In the greased gearbox of a toy scooter, this compound gear turns on a fixed 6 mm steel pin and passes on up to 1.2 N m when the motor stalls, at about 660 rpm when it idles. It is driven by a 10-tooth acetal pinion of module 1, profile shift +0.4, 26 mm away, and drives a 54-tooth acetal gear of module 1.5, shift -0.4, 48 mm away; all teeth have a 20 degree pressure angle. Along the pin, from the gearbox plate's back, bosses at 14.8 and 35.3 mm limit it, the driving pinion reaches up to 23.5 and the driven gear lies from 24.5 to 34.5. The yearly number is 60,000.

The centre distances fix the teeth: 2 x 26/1 - 10 = 42 for the wheel, and 2 x 48/1.5 - 54 = 10 for the pinion. The shifts mirror those of the mating gears, -0.4 and +0.4. Each tooth is thinned by a tenth of its module for backlash.

Both neighbours are acetal, so this gear is moulded in nylon (PA6), because unlike plastics run better together. At stall the pinion's teeth carry 1.2 N m/7.5 mm = 160 N, so the pinion is 12 mm long and covers the driven gear's full 10 mm.

The wheel is 8 mm wide and cored from below, leaving a 2.5 mm rim under the teeth and a 2.5 mm web on the pinion's side. The bore is 6.1 mm and runs the full 20 mm length, which leaves 0.5 mm of end play between the bosses.

The part in CadQuery (millimetres):

```python
"""Second gear; z = 0 is the wheel's cored face, 15 mm from the gearbox plate's back, and the pinion points to +z."""

import math
import cadquery as cq

THIN = 2.5
DRAFT = 1
STAGES = [(0.8, 10, 47, 0.3), (1, 10, 42, 0.4), (1.5, 10, 54, 0.4)]  # module, pinion, wheel, shift: 106.6 to 1
AIM_FAST, AIM_SLOW, BACKLASH = -14, 30, 0.2  # each pinion's direction to its wheel
GEAR_Z, GEAR_W, GEAR_GAP = (4.5, 15, 24.5), (7, 8, 10), 0.5
PINS = (4, 6)
PIN_PLAY = 0.1


def lean(height, draft):
    return abs(height) * math.tan(math.radians(draft))


def post(r, z0, z1, draft=0.7):
    """A round post, radius r at z0, that narrows toward z1."""
    cone = cq.Solid.makeCone(
        r, r - lean(z1 - z0, draft), abs(z1 - z0), cq.Vector(0, 0, z0), cq.Vector(0, 0, z1 - z0)
    )
    return cq.Workplane(obj=cone)


def teeth(sketch, count, module, shift, aim, inset=0):
    """Involute teeth of 20 degrees, one of them pointing at aim, drawn on the workplane sketch."""
    pitch, angle = count * module / 2, math.radians(20)
    root, tip = pitch + (shift - 1.25) * module - inset, pitch + (shift + 0.9) * module - inset

    def half(r):
        roll = math.acos(min(pitch * math.cos(angle) / r, 1))
        thick = (math.pi / 2 + 2 * shift * math.tan(angle) - BACKLASH / 2) / count - inset / min(r, pitch * math.cos(angle))
        return math.degrees(thick + math.tan(angle) - angle - math.tan(roll) + roll)

    def flank(turn, side):
        angles = [math.radians(turn + side * half(r)) for r in radii]
        return [(r * math.cos(a), r * math.sin(a)) for r, a in zip(radii, angles)]

    radii = [root + (tip - root) * k / 4 for k in range(5)]
    for k in range(count):
        rise, fall = (flank(aim + 360 * k / count, side) for side in (-1, 1))
        if k:
            sketch = sketch.lineTo(*rise[0])
        sketch = sketch.spline(rise).lineTo(*fall[-1]).spline(fall[::-1])
    return sketch.close()


def toothed(stage, is_wheel, z0, z1):
    """A stage's pinion or wheel, turned to mesh; teeth over 8 wide are drafted from z0 to z1."""
    module, pinion, wheel, shift = STAGES[stage]
    aim = AIM_SLOW if stage == 2 else AIM_FAST
    form = (wheel, module, -shift, aim + 180 + 180 / wheel) if is_wheel else (pinion, module, shift, aim)
    base = cq.Workplane("XY", origin=(0, 0, z0))
    if abs(z1 - z0) <= 8:
        return teeth(base, *form).extrude(z1 - z0)
    inset = lean(z1 - z0, 0.6) / 2
    end = teeth(base, *form, -inset).workplane(offset=z1 - z0)
    return teeth(end, *form, inset).loft(ruled=True)


def gear_wheel(stage, hub_r):
    """A toothed rim, cored from below, with its web on top."""
    module, _, count, shift = STAGES[stage]
    wide = GEAR_W[stage]
    return (
        toothed(stage, True, wide, 0)
        .cut(post(module * (count / 2 - shift - 1.25) - THIN, 0, wide - THIN, DRAFT))
        .union(post(hub_r, wide, 0))
    )


def pinion_top(stage):
    """Where the pinion that drives this stage ends, in the gearbox."""
    return GEAR_Z[stage] + GEAR_W[stage] + GEAR_GAP


stage = 1

top = pinion_top(stage + 1) - GEAR_Z[stage]
gear = (
    gear_wheel(stage, PINS[stage] / 2 + THIN)
    .union(toothed(stage + 1, False, GEAR_W[stage], top))
    .cut(cq.Workplane("XY").circle((PINS[stage] + PIN_PLAY) / 2).extrude(top))
)

result = gear
```
